A translucent lens, glued up from two halves, needs an opaque holder that ties it to the arm of a bite indicator. Take the arm's axis as zero height and the lens's middle as zero length. The lens has round-ended sections, whose fronts all lie 11.5 to 11.8 mm ahead of the middle: 22.1 by 10.6 mm at 2.5 mm up, 16 by 9 mm at 11.5 mm down, and 11.1 by 7.6 mm at its foot, 18.5 mm down. Fishing line crosses its top at 13.2 mm, lifted by the lens to 16 mm at the front, and must touch nothing else. At 14 mm behind the middle, a 10.5 mm round neck butts on; its 7 mm spigot runs forward through this part into the lens, with a lug below, 1.6 mm wide, 0.6 mm high and 3 mm long, that sets the head upright. Light must escape above and below. The head takes 5 N in use, in sun and rain, and 20,000 a year are wanted.

A band round the lens's middle is enough to hold it and leaves cap and foot free to glow. It is moulded in ASA, which keeps its colour in the sun.

The inside follows the lens with 0.1 mm for glue. It narrows steadily downward, so one core draws out of the top and the lens drops in the same way. The wall is 1.15 mm, but thins to about 0.8 mm at the front of the upper rim, where the outside draws in to meet the lens's cap.

The upper rim slants by 13° and lies 11.2 mm up at the middle and about 14.2 mm at the front, below the line's path along its whole length. The lower edge slants likewise and runs into a tail down the back, which gives the lens's narrow foot more glued area.

Behind, the band flares into a neck that ends 10.2 mm round, close to the 10.5 mm part it meets. A pin forms the 7.2 mm bore for the spigot and the 1.7 mm keyway for the lug.

CAD program (CadQuery, mm):

```python
"""Jacket."""

from math import radians, tan
import cadquery as cq

DRAFT = 1
BOND = 0.1  # glue line of bonded seats
EDGE = 0.3  # the keyway's extra length beyond the lug
LENS_ROWS = [(-18.5, -11.5, -0.4, 7.6), (-11.5, -11.6, 4.4, 9), (-4.5, -11.7, 8.2, 10),
             (2.5, -11.8, 10.3, 10.6), (9.5, -11.9, 11.1, 10.9), (16.5, -12, 11.3, 11.1)]  # the foot is set in to pass through the jacket
JACKET_ROWS = [*LENS_ROWS[:-1], (16.5, -11.3, 11.3, 10.8)]  # its rim draws in to meet the cap
JACKET_WALL = 1.15
BAND_SLANT, BAND_TOP, BAND_BOTTOM = 13, 11.2, -8.4
TAIL = [(3.4, -9.2), (-1.4, -16.8)]
FLARE = [(3, 1, 11.6, 19), (7, 1.2, 11.6, 16.5), (11, 0.3, 10.7, 12), (14, 0, 10.2, 10.2)]  # x, drop, width, height
NECK_X = FLARE[-1][0]
SPIGOT_D = 7
LUG_W, LUG_H, LUG_L = 1.6, 0.6, 3
ARM_Z = -LENS_ROWS[0][0]


def head_body(rows, grow=0):
    """A loft through round-ended sections; its sloping back grows by a quarter more."""
    sections = []
    for z, front, back, width in rows:
        front, back = front - grow, back + 1.25 * grow
        section = cq.Workplane("XY", origin=((front + back) / 2, 0, z)).slot2D(back - front, width + 2 * grow)
        sections.append(section.val())
    return cq.Workplane(obj=cq.Solid.makeLoft(sections))


BAND_EDGE = cq.Plane.XY(origin=(0, 0, BAND_TOP)).rotated((0, BAND_SLANT, 0))


def spigot_seat(length):
    """The spigot's seat, with the keyway for its lug."""
    start = NECK_X - LUG_L - EDGE
    keyway = (
        cq.Workplane("XY", origin=(start, 0, -SPIGOT_D / 2 - LUG_H - BOND))
        .box(length - start, LUG_W + BOND, SPIGOT_D / 2, centered=(False, True, False))
    )
    return cq.Workplane("YZ").circle(SPIGOT_D / 2 + BOND).extrude(length).union(keyway)


flare = cq.Workplane(obj=cq.Solid.makeLoft([
    cq.Workplane("YZ", origin=(x, 0, -drop)).ellipse(height / 2, width / 2, rotation_angle=90).val()
    for x, drop, width, height in FLARE
]))


def is_flare_root(edge):
    """The seam between flare and head lies clear of the neck's end and the head's ends."""
    box = edge.BoundingBox()
    return box.xmax < NECK_X - 0.5 and box.zmin > -ARM_Z + 3 and box.zmax < ARM_Z - 3


jacket = (
    flare.union(head_body(JACKET_ROWS, BOND + JACKET_WALL))
    .edges().filter(is_flare_root).fillet(3)
    .cut(head_body(LENS_ROWS, BOND))
    .cut(cq.Workplane(BAND_EDGE).rect(4 * NECK_X, 4 * NECK_X).extrude(2 * NECK_X))
)

# The lower edge slants likewise and runs into a tail down the back
knee, tip = TAIL
outline = (
    cq.Workplane("XZ")
    .polyline([(-NECK_X, BAND_BOTTOM + NECK_X * tan(radians(BAND_SLANT))), (-NECK_X, -2 * ARM_Z), (NECK_X, -2 * ARM_Z),
               (NECK_X, tip[1]), tip, knee])
    .close()
    .val()
)
drafted = outline.offset2D(NECK_X * tan(radians(DRAFT)), "intersection")[0]
for y in (-NECK_X, NECK_X):
    below = cq.Solid.makeLoft([outline, drafted.translate(cq.Vector(0, y, 0))])
    jacket = jacket.cut(cq.Workplane(obj=below))

jacket = jacket.cut(spigot_seat(NECK_X))

result = jacket
```
